- This is the narrow rear body of a telecentric lens. It holds the focusing cell and lets the lens turn about its axis in a mounting collar.
- Datum: z = 0 at the front shoulder, rearward positive.
- Front neighbour: face 30 mm across at z = 0, pilot bore 24.5 mm and 1.5 mm deep, then an M24 x 0.75 female thread to z = -6.5.
- Collar: bore 21 mm, from its front face at z = 58.5 to beyond z = 71.5. Three M3 screws with 90 degree cone points at z = 63.5.
- Focusing cell: 14.94 mm across from z = 38.5, M16 x 0.5 male thread from z = 67 to 71.5, held by an M2 screw at z = 41.5.
- Light: 15 mm across at the front end, 3.3 mm at z = 39.6.
- Load: 50 N across the lens at z = -63.5.
- Each lens should stay light. 1,000 a year, dry indoor use.

Cell and collar must share one axis, so the 15 mm cell guide, the cell's thread and the 20.94 mm roll spigot are turned in one chucking. Aluminium 6061-T6 keeps it light, and black anodising dulls the inside.

The V-groove for the cone points has its floor at 18 mm diameter and 45 degree walls. It sits slightly ahead of the screws' axis, so the cones press on the rear wall and pull the 23 mm shoulder against the collar. The cell's thread starts behind the groove, where the screws don't squeeze it.

Under the groove 1.5 mm of wall remains. The load gives 50 x 126 = 6,300 N mm there, and 6,300 / 296 mm³ = 21 MPa.

Ahead of the guide the bore opens to 19 mm, clear of the 15 mm light cone. The outside flares from 23 to 29.6 mm over the first 3.5 mm to meet the front neighbour. The wall at the lock screw is 4 mm, enough for its M2 thread.

CAD program (build123d, mm):

```python
"""Tube."""

import math
from collections import namedtuple
from build123d import *

Thread = namedtuple("Thread", "d pitch start end male")
Groove = namedtuple("Groove", "floor mouth start end")  # diameters, and its two walls along the axis
BARREL_L = 57
CONE_L = 8.5
CONE_SMALL_D = 30
TUBE_D, TUBE_L, FLARE_L = 23, 58.5, 3.5
COLLAR_L = 13
EDGE = 0.2
CONE_X = BARREL_L
TUBE_X = CONE_X + CONE_L
FIT = 0.06
CONE_PILOT = 24.5
CONE_PILOT_L = 1.5
CONE_FEMALE_THREAD = Thread(24, 0.75, 2, CONE_L - CONE_PILOT_L, False)
TUBE_SPIGOT_L, TUBE_ROOM, TUBE_ROOM_END, CELL_GUIDE = 6.5, 19, 34, 15
ROLL_D, ROLL_L, ROLL_GROOVE_D, ROLL_GROOVE_W = 21, COLLAR_L, 18, 1.2
SET_SCREW_Z = 5
APEX_CLEAR = 0.15
TUBE_END = TUBE_L + ROLL_L
ROLL_GROOVE_END = TUBE_L + SET_SCREW_Z - APEX_CLEAR
ROLL_GROOVE = Groove(ROLL_GROOVE_D, ROLL_D - FIT, ROLL_GROOVE_END - ROLL_GROOVE_W, ROLL_GROOVE_END)
TUBE_RELIEF = Groove(22.8, CONE_FEMALE_THREAD.d, -CONE_PILOT_L - 1.3, -CONE_PILOT_L + 0.2)
TUBE_MALE_THREAD = Thread(CONE_FEMALE_THREAD.d, CONE_FEMALE_THREAD.pitch, -TUBE_SPIGOT_L, TUBE_RELIEF.start, True)
TUBE_CELL_THREAD = Thread(16, 0.5, 66, TUBE_END, False)  # behind the groove, out of the set screws' load
TUBE_CELL_RELIEF = Groove(16.3, CELL_GUIDE, TUBE_CELL_THREAD.start - 1, TUBE_CELL_THREAD.start)
TUBE_FRONT_OUTSIDE = [
    (TUBE_MALE_THREAD.d - 1.2, -TUBE_SPIGOT_L), (TUBE_MALE_THREAD.d, 0.6 - TUBE_SPIGOT_L), (TUBE_MALE_THREAD.d, TUBE_RELIEF.end),
    (CONE_PILOT - FIT, TUBE_RELIEF.end + 0.25), (CONE_PILOT - FIT, 0), (CONE_SMALL_D - 2 * EDGE, 0)]
TUBE_REAR_OUTSIDE = [
    (CONE_SMALL_D - 2 * EDGE, EDGE), (TUBE_D, FLARE_L), (TUBE_D, TUBE_L), (ROLL_D - FIT, TUBE_L),
    (ROLL_D - FIT, TUBE_END - 0.4), (ROLL_D - FIT - 0.8, TUBE_END)]
TUBE_FRONT_INSIDE = [
    (TUBE_ROOM + 2 * EDGE, -TUBE_SPIGOT_L), (TUBE_ROOM, EDGE - TUBE_SPIGOT_L), (TUBE_ROOM, TUBE_ROOM_END),
    (CELL_GUIDE, TUBE_ROOM_END + (TUBE_ROOM - CELL_GUIDE) / 2)]
TUBE_REAR_INSIDE = [
    (CELL_GUIDE, TUBE_CELL_RELIEF.start - EDGE), (CELL_GUIDE + 2 * EDGE, TUBE_CELL_RELIEF.start), (TUBE_CELL_THREAD.d, TUBE_CELL_RELIEF.start),
    (TUBE_CELL_THREAD.d, TUBE_END - EDGE), (TUBE_CELL_THREAD.d + 2 * EDGE, TUBE_END)]
LOCK_D = 2
CELL_LOCK_X = 107
CELL_LOCK_ANGLE = -55


def half_section(outside, inside, plane=Plane.XZ):
    """Half of a turned piece, from (diameter, z) points that run from front to rear."""
    with BuildSketch(plane) as section:
        Polygon(*[(d / 2, z) for d, z in outside + inside[::-1]], align=None)
    return section.sketch


def groove_section(groove, flank=0):
    """A groove's section; flank 1 opens its walls at 45 degrees."""
    spread = flank * abs(groove.mouth - groove.floor) / 2
    return half_section([(groove.mouth, groove.start - spread), (groove.mouth, groove.end + spread)],
                        [(groove.floor, groove.start), (groove.floor, groove.end)])


def radial(angle, radius, z):
    """A plane on a turned piece, facing outward, at an angle from -x toward +y."""
    way = Vector(-math.cos(math.radians(angle)), math.sin(math.radians(angle)), 0)
    return Plane(way * radius + Vector(0, 0, z), x_dir=(0, 0, 1), z_dir=way)


with BuildPart() as tube:
    revolve(half_section(TUBE_FRONT_OUTSIDE + TUBE_REAR_OUTSIDE, TUBE_FRONT_INSIDE + TUBE_REAR_INSIDE), Axis.Z)
    for relief in (TUBE_RELIEF, TUBE_CELL_RELIEF):
        revolve(groove_section(relief), Axis.Z, mode=Mode.SUBTRACT)
    revolve(groove_section(ROLL_GROOVE, flank=1), Axis.Z, mode=Mode.SUBTRACT)
    with Locations(radial(CELL_LOCK_ANGLE, TUBE_D / 2, CELL_LOCK_X - TUBE_X)):
        Hole(LOCK_D / 2, TUBE_D / 2)

result = tube.part
```
